A cable harness rises along the vertical axis inside a robot's base, and this part must hold it there, so that it twists in place when the robot turns. From that axis at the base's underside, x forward, a rubber-lined clamp grips it at z = 60; the clamp needs a flat seat at x = 13.5, facing back, and an M4 screw at y = −21. The part is fixed to a rear-facing ledge at x = −145 by two M5 at y = −32 and −21, z = 22, passes through an opening that starts at z = 32, and lies behind a plate that closes the base at x = −155. It should stand a 100 N downward tug on the harness; 1,500 a year, dry but dusty.

The fixing is 145 mm behind the harness and lower than it, so the simplest shape is a Z-bent strip: up from the ledge, forward through the opening, and up again as the clamp's seat. It is laser cut, 25 mm wide and 4 thick, with three functional holes and two bends of 8 mm inner radius, and is zinc plated.

A 100 N downward tug at the harness puts 100 × 147 = 14.7 N·m on the rear bend. With a section modulus of 25 × 4² / 6 = 67 mm³ that is 220 MPa. S235 would be at its limit, so I take S355.

Thickness also has a ceiling: 4 mm of strip and a 5 mm screw head leave 1 mm under the closing plate. The M4 thread is cut in the strip itself. Its screw goes in from the rear, where the open base gives room for the key.

CAD program (CadQuery, mm):

```python
"""Base bracket. Holds the harness on the J1 axis"""

import cadquery as cq

CLEAR = {3: 3.4, 4: 4.5, 5: 5.5, 6: 6.6, 8: 9, 10: 11, 12: 13, 16: 18}
BRACKET_T = 4
BASE_BACK = -155
SILL = BASE_BACK + 10
SILL_BOLTS = [(-32, 22), (-21, 22)]
CUSHION = (20.5, 13.5, 21)
J1_CLAMP_Z = (60, 405)
BRACKET_Z = 42
BASE_TONGUE_Y = (-39, -14)
TONGUE_THREAD = 4

t, top = BRACKET_T, J1_CLAMP_Z[0] + 9
wall, tongue = SILL - t / 2, CUSHION[1] + t / 2
r = 2 * t  # inner radius of the bends
outer = r + t
low, high = BRACKET_Z - t / 2, BRACKET_Z + t / 2

# Sheet bent up the wall, across and up the tongue
piece = (
    cq.Workplane("XZ", origin=(0, BASE_TONGUE_Y[1], 0))
    .moveTo(wall - t / 2, 15)
    .lineTo(wall - t / 2, high - outer)
    .tangentArcPoint((outer, outer))
    .lineTo(tongue - t / 2 - r, high)
    .tangentArcPoint((r, r))
    .lineTo(tongue - t / 2, top)
    .lineTo(tongue + t / 2, top)
    .lineTo(tongue + t / 2, low + outer)
    .tangentArcPoint((-outer, -outer))
    .lineTo(wall + t / 2 + r, low)
    .tangentArcPoint((-r, -r))
    .lineTo(wall + t / 2, 15)
    .close()
    .extrude(BASE_TONGUE_Y[1] - BASE_TONGUE_Y[0])
)

# Bolt holes in the wall
piece = (
    piece.copyWorkplane(cq.Workplane("YZ", origin=(SILL, 0, 0)))
    .pushPoints(SILL_BOLTS)
    .hole(CLEAR[5], t)
)

# Threaded hole in the tongue
piece = (
    piece.copyWorkplane(cq.Workplane("YZ", origin=(tongue + t / 2, 0, 0)))
    .pushPoints([(-CUSHION[2], J1_CLAMP_Z[0])])
    .hole(TONGUE_THREAD, t)
)

result = piece
```
